Please design the long upright side of the welded base under a robot station. The base is 600 mm wide and 1,300 long; it takes two sides, 240 a year. Measure from the base's front end and from the floor.

- A 12 mm deck rests on the top edge, at 198 mm. The bottom edge clears the floor by 5.
- 10 mm cross walls meet the inner face, flush with both ends.
- Two box tubes, 160 × 80 with 5 mm walls, butt against the inner face at 420 and 1,020, centred 62 high. Truck forks, 120 × 50, enter them from outside.
- An M18 × 1 sensor screws in at 700, 130 high, and looks outward.
- Foot plates in the corners, 40 to 60 high, bring 3 kN each.
- A 10 mm pallet stop is welded outside, from 1,017 to 1,117, its underside 129 high.

On the forks each side carries 1.8 kN. The floor is wiped damp.

The side is a flat wall with three openings, so I cut it by laser from 10 mm S235, which welds well to all its neighbours. The base is powder-coated once it is welded, with the sensor's thread plugged. The side measures 1,300 × 193 mm, from 5 mm above the floor to the deck.

The fork windows are 150 × 70 mm with 5 mm corners. That is the bore of the tubes behind them, so a fork meets no step, and the tube's whole wall lands on plate for its weld.

The sensor hole is tapped straight through. Ten millimetres gives ten turns of the fine thread, and a through hole lets one part serve on either side of the base.

The plate is weakest at a window, where 101 mm remains above it. On the forks, even with all 1.8 kN midway between them, the moment is 1.8 × 600 / 4 = 270 N m, or 16 MPa in that strip alone. On its feet the plate bears more: 3 kN at its very end, 495 mm from the first window's far edge, would make 3 × 495 = 1,485 N m, or 87 MPa in the strip. S235 yields at 235. All open edges, the windows' too, are ground by hand before the coat, which would flake off the laser's scale.

CAD program (CadQuery, mm):

```python
"""Plinth side, lying flat: x runs from the base's front end, and y from the plate's bottom edge, which is 5 mm above the floor."""

import cadquery as cq

PLINTH_L = 1300
PLINTH_H = 210
DECK_T = 12
SKIRT_T = 10
FLOOR_GAP = 5
FORK, FORK_Y, FORK_Z, SENSOR_AT = (160, 80, 5), (420, 1020), 62, (700, 130)
SENSOR_D = 18

SKIRT_H = PLINTH_H - DECK_T - FLOOR_GAP

fork_openings = (
    cq.Workplane("XY")
    .pushPoints([(y, FORK_Z - FLOOR_GAP) for y in FORK_Y])
    .rect(FORK[0] - 2 * FORK[2], FORK[1] - 2 * FORK[2])
    .extrude(SKIRT_T)
    .edges("|Z")
    .fillet(FORK[2])
)

side = (
    cq.Workplane("XY")
    .box(PLINTH_L, SKIRT_H, SKIRT_T, centered=False)
    .cut(fork_openings)
    .faces(">Z")
    .workplane(origin=(SENSOR_AT[0], SENSOR_AT[1] - FLOOR_GAP, SKIRT_T))
    .hole(SENSOR_D)
)

result = side
```
